Could you design the piece that pushes an eyelash curler's moving jaw? Datum: the lever's pivot, jaws shut, heights along the handle.

At the bottom it hinges in the lever's nose, 2.4 mm thick with a 1.9 mm hole, its mouths chamfered 0.3 mm, at height 5.6 mm and 8.6 mm towards the eye. At the top it fixes to the jaw's carrier, a 0.46 mm steel floor square to the handle, underside at 34.2 mm. The floor has two 1.7 mm holes, 6.2 mm either side of the middle and 7.7 mm away from the eye. The carrier arrives along a line leaning 11.5° away from the eye. Above the floor there is room for 0.45 mm.

In between, it passes through a fork of 2.4 mm wire, whose legs rise from 1.25 mm either side at height 5.3 to 16 mm either side at 23.6. It must stay clear while the jaw drops 7.8 mm.

Load: 50 N push. Yearly need: 500,000.

One 1.5 mm S355 wire does it, bent to a V: its base is the hinge pin and its two legs hold the carrier level. The base is bent to 2.4 mm radius so that the wire can be threaded through the nose's hole.

The legs rise on the eye side of the fork, then cross between its legs, and clear them by about 0.3 mm with the jaw fully down. Direct stress is small, 25 N / 1.77 mm² = 14 MPa per leg. The offsets bend the wire and govern; I estimate 260 MPa, still to be tested.

The last 3 mm or so of each leg is parallel to the carrier's approach, so both tips enter their holes together. A collar, 2.2 mm across and 0.8 mm high, is upset under the floor and takes the push. The tip fills the hole and is peened over to 2.2 mm, 0.4 mm high. The collars also keep the link in the nose.

The part in FreeCAD (millimetres):

```python
"""Link. As set: the collars are upset under the carrier's floor, and the tips fill its holes and are peened over it."""

from math import cos, radians, sin, sqrt, tan
import FreeCAD as App
import Part
from FreeCAD import Vector

POST_X = 16
POST_LEAN = 11.5
ELBOW_Y = 1.6
ELBOW_Z = 23.6
POST_DIR = Vector(0, -sin(radians(POST_LEAN)), cos(radians(POST_LEAN)))  # along the posts: the fork's legs above their elbows, on which the carrier slides
CRANK = 36
NOSE_ARM = 10.2
SHUT_ANGLE = 21  # between the shanks of handle and lever, jaws shut
CARRIER_T, FLOOR_Z = 0.46, 34.2
TROUGH_R = 18.6
TROUGH_W = 2.9
EAR_R = 2.4
EAR_Y = ELBOW_Y - (FLOOR_Z + CARRIER_T / 2 - ELBOW_Z) * tan(radians(POST_LEAN))
EAR_REACH = TROUGH_R - TROUGH_W / 2 - CARRIER_T + EAR_R  # from the trough's centre
TROUGH = Vector(0, EAR_Y + sqrt(EAR_REACH**2 - POST_X**2), FLOOR_Z)
LINK_WIRE, LINK_R = 1.5, 4
LINK_BASE_X, LINK_BASE_R = 2.4, 2.4  # round enough to pass the nose's hole
LINK_BENDS = [(3.8, 2.9, 17.1), (4.9, -5, 24.7)]
LINK_TIP_X, LINK_NECK = 6.2, 3.5  # the necks are parallel to the posts, so that the carrier slides onto both
COLLAR_D, COLLAR_H = 2.2, 0.8
TIP_HOLE, PEEN_H = 1.7, 0.4  # each tip goes through the carrier's floor and is peened over it
LINK_PIN = Vector(0, NOSE_ARM * sin(radians(SHUT_ANGLE + CRANK)), NOSE_ARM * cos(radians(SHUT_ANGLE + CRANK)))
TIP_Y = -sqrt(TROUGH_R**2 - LINK_TIP_X**2)  # on the trough's centre line


def mirrored(corners):
    return [(-x, y, z, r) for x, y, z, r in reversed(corners)]


def link_corners(end):
    """The link's wire, to that distance past the carrier's underside."""
    seat = TROUGH + Vector(LINK_TIP_X, TIP_Y, CARRIER_T / 2)
    neck = seat - POST_DIR * LINK_NECK
    tip = seat + POST_DIR * (end - CARRIER_T / 2)
    leg = [(LINK_BASE_X, LINK_PIN.y, LINK_PIN.z, LINK_BASE_R), *[(*bend, LINK_R) for bend in LINK_BENDS],
           (neck.x, neck.y, neck.z, LINK_R), (tip.x, tip.y, tip.z, 0)]
    return [*mirrored(leg), *leg]


def tip_centres():
    return [(side * LINK_TIP_X, TIP_Y) for side in (-1, 1)]


def round_wire(corners, d):
    points = [Vector(*c[:3]) for c in corners]
    edges, last = [], points[0]
    for before, corner, after, (*_, r) in zip(points, points[1:], points[2:], corners[1:-1]):
        back, ahead = (before - corner).normalize(), (after - corner).normalize()
        half = back.getAngle(ahead) / 2
        reach = r / tan(half)  # from the corner to the ends of its arc
        start, end = corner + back * reach, corner + ahead * reach
        middle = corner + (back + ahead).normalize() * (r / sin(half) - r)
        edges += [Part.LineSegment(last, start).toShape(), Part.Arc(start, middle, end).toShape()]
        last = end
    edges.append(Part.LineSegment(last, points[-1]).toShape())
    path = Part.Wire(edges)
    profile = Part.makeCircle(d / 2)
    profile.Placement = App.Placement(points[0], App.Rotation(Vector(0, 0, 1), points[1] - points[0]))
    return path.makePipeShell([Part.Wire([profile])], True, False)


link = round_wire(link_corners(-COLLAR_H / 2), LINK_WIRE)
for d, z, height in ((COLLAR_D, -COLLAR_H, COLLAR_H), (TIP_HOLE, 0, CARRIER_T), (COLLAR_D, CARRIER_T, PEEN_H)):
    link = link.multiFuse([
        Part.makeCylinder(d / 2, height, Vector(x, TROUGH.y + y, FLOOR_Z + z))
        for x, y in tip_centres()
    ])

# the collars' lower rims and the peened heads' upper rims
rim_heights = (FLOOR_Z - COLLAR_H, FLOOR_Z + CARRIER_T + PEEN_H)
rims = [
    e for e in link.Edges
    if isinstance(e.Curve, Part.Circle)
    and abs(e.Curve.Radius - COLLAR_D / 2) < 0.01
    and any(abs(e.Curve.Center.z - z) < 0.01 for z in rim_heights)
]
result = link.makeFillet(PEEN_H / 2, rims)
Part.show(result)
```
